Three of these hold a tablet onto the cradle behind it, as the head of a robot that sometimes falls: two at the lower edge, one at the top. The top one comes off to change the tablet.

Measure from the corner where the cradle's back face meets the line of the tablet's edge. Going forward there are 2 mm of cradle, foam pads squeezed from 4 to 3 mm, and 13 mm of tablet. Going inward along the cradle, an M3 nut sits 10 mm from the edge, in an arm 24 mm wide. The tablet's dark border is 20.5 mm wide at these edges, and the display inside it must stay free.

The tablet weighs 0.72 kg. Count on 10 g in a fall, which puts 35 N on each lower hook along the screen's plane. Nothing may scratch the glass. Yearly need: 60.

Foam, tablet and cradle add up to 18 mm, so the hook is a J with an 18 mm mouth. A 16 mm leg behind the cradle takes one M3 x 8 screw, and a 4 mm lip lies on the border, far from the display. The lip's last millimetre opens by 0.6 mm, so the tablet slides in without catching.

The leg works hardest, at its screw. In a fall, 35 N acts on a lower hook's wall past the tablet's edge, about 11.5 mm from its foot: 400 N mm on a section of 16 x 4 mm, or 9 MPa. In the 4.5 mm leg the arm is half its thickness longer, and the screw hole leaves 12.6 mm of its width: about 11 MPa. A fall on the head puts twice the load on the single upper hook, which makes 19 MPa in its wall and 23 MPa at its screw hole. PA12 breaks near 48 MPa. At 2.5 mm throughout, the upper hook would reach 48 MPa in its wall and 68 MPa at its screw hole, and break. The wall is thinner than the leg because the lower hooks swing over the robot's chest: with the tablet upright, its edge is 5 mm above the chest, and the wall leaves 1 mm of that. The inner corner is sharp in all three hooks and raises the stress, so a drop test must still decide.

Nylon does not scratch the glass, and sintering needs no mould. I print the hook on its side, so that the layers follow the J and bending does not pull them apart. At 16 mm wide it stays within the cradle's arm.

CAD program (FreeCAD, mm):

```python
"""Tablet hook. Reaches from behind the cradle round the tablet's edge, at y = 0, onto its black bezel."""

import FreeCAD as App
import Part
from FreeCAD import Vector

SHEET = 2
CLEAR = {2: 2.4, 2.5: 2.9, 3: 3.4}  # clearance holes, by thread
TABLET = (260, 177, 13)
CRADLE_GAP = 3
HOOK_W = 16
HOOK_T = 4.5  # leg and lip; with an M3 x 8 screw
HOOK_WALL = 4  # past the tablet's edge, where the lower hooks clear the chest by 1 mm
HOOK_LIP = 4
HOOK_LEG = 16
HOOK_SCREW = 10

face = SHEET + CRADLE_GAP + TABLET[2]
profile = [
    (-HOOK_WALL, -HOOK_T),
    (HOOK_LEG, -HOOK_T),
    (HOOK_LEG, 0),
    (0, 0),
    (0, face),
    (HOOK_LIP - 1, face),
    (HOOK_LIP, face + 0.6),
    (HOOK_LIP, face + HOOK_T),
    (-HOOK_WALL, face + HOOK_T),
]
points = [Vector(-HOOK_W / 2, y, z) for y, z in profile]
p = Part.Face(Part.makePolygon(points + points[:1])).extrude(Vector(HOOK_W, 0, 0))

# round the outer corners of the wall and the lip
corners = [
    Vector(0, -HOOK_WALL, -HOOK_T),
    Vector(0, -HOOK_WALL, face + HOOK_T),
    Vector(0, HOOK_LIP, face + HOOK_T),
]
p = p.makeFillet(1.5, [e for e in p.Edges if any((e.CenterOfMass - c).Length < 0.001 for c in corners)])

# screw hole through the leg
p = p.cut(Part.makeCylinder(CLEAR[3] / 2, HOOK_T + 2, Vector(0, HOOK_SCREW, -HOOK_T - 1)))

result = p
Part.show(result)
```
